Between two rows of drinks on a refrigerator shelf stands a low fence that keeps the cans in line. Design the fence itself; its two feet exist.

The feet hold it in upright sockets made for 3 mm round bar, 364 mm apart, centre to centre. Each socket opens 20 mm above the shelf and ends at 10 mm. The ends are pressed in and held by friction.

The cans are 66 mm across and 122 mm tall and stand 12.5 mm above the shelf. They lean on the fence lightly as they move up. It should take as little width from the rows as it can, stay below 80 mm so that a hand can reach the cans, and have no ends or corners that catch a sleeve. It gets wet and is washed. Each rack has six, so 300,000 a year.

A single bent wire is the thinnest fence that fits these sockets, and it takes only 3 mm from the width of the rows. Stainless steel 304 stands condensation and washing without a coating that could wear off where cans rub.

The top runs straight with its centreline at 70 mm, so the wire ends at 71.5 mm. That is close to the middle of a standing can, at 12.5 + 61 = 73.5 mm, and below the 80 mm limit.

At each end the wire slopes down at 45° over 25 mm and then drops upright into the socket, down to 10 mm above the shelf. The slopes leave no square corner to catch a sleeve.

All four bends have a 5 mm radius and lie in one plane, so a CNC wire former makes the part with one bending tool. Polishing follows.

The part in FreeCAD (millimetres):

```python
"""Wire."""

import math
import FreeCAD as App
import Part
from FreeCAD import Vector

WIRE_D, WIRE_Y, WIRE_H, BEND_R = 3, 182, 70, 5
SHOULDER = 25  # run and rise, at 45 degrees
FOOT_H = 20
SOCKET_L = 10

low = FOOT_H - SOCKET_L
t = BEND_R * math.tan(math.radians(22.5))  # corner to end of bend


def bend(y, z, middle):
    """45 degree bend about (y, z), clockwise, with its middle at the given angle."""
    points = []
    for angle in (middle + 22.5, middle, middle - 22.5):
        a = math.radians(angle)
        points.append(Vector(0, y + BEND_R * math.cos(a), z + BEND_R * math.sin(a)))
    return Part.Arc(*points)


bends = [
    bend(-WIRE_Y + BEND_R, WIRE_H - SHOULDER - t, 157.5),
    bend(-WIRE_Y + SHOULDER + t, WIRE_H - BEND_R, 112.5),
    bend(WIRE_Y - SHOULDER - t, WIRE_H - BEND_R, 67.5),
    bend(WIRE_Y - BEND_R, WIRE_H - SHOULDER - t, 22.5),
]

start = Vector(0, -WIRE_Y, low)
end = Vector(0, WIRE_Y, low)

edges = []
last = start
for arc in bends:
    edges.append(Part.LineSegment(last, arc.StartPoint).toShape())
    edges.append(arc.toShape())
    last = arc.EndPoint
edges.append(Part.LineSegment(last, end).toShape())
path = Part.Wire(edges)

profile = Part.Wire([Part.makeCircle(WIRE_D / 2, start)])
wire = path.makePipeShell([profile], True, False)

result = wire
Part.show(result)
```
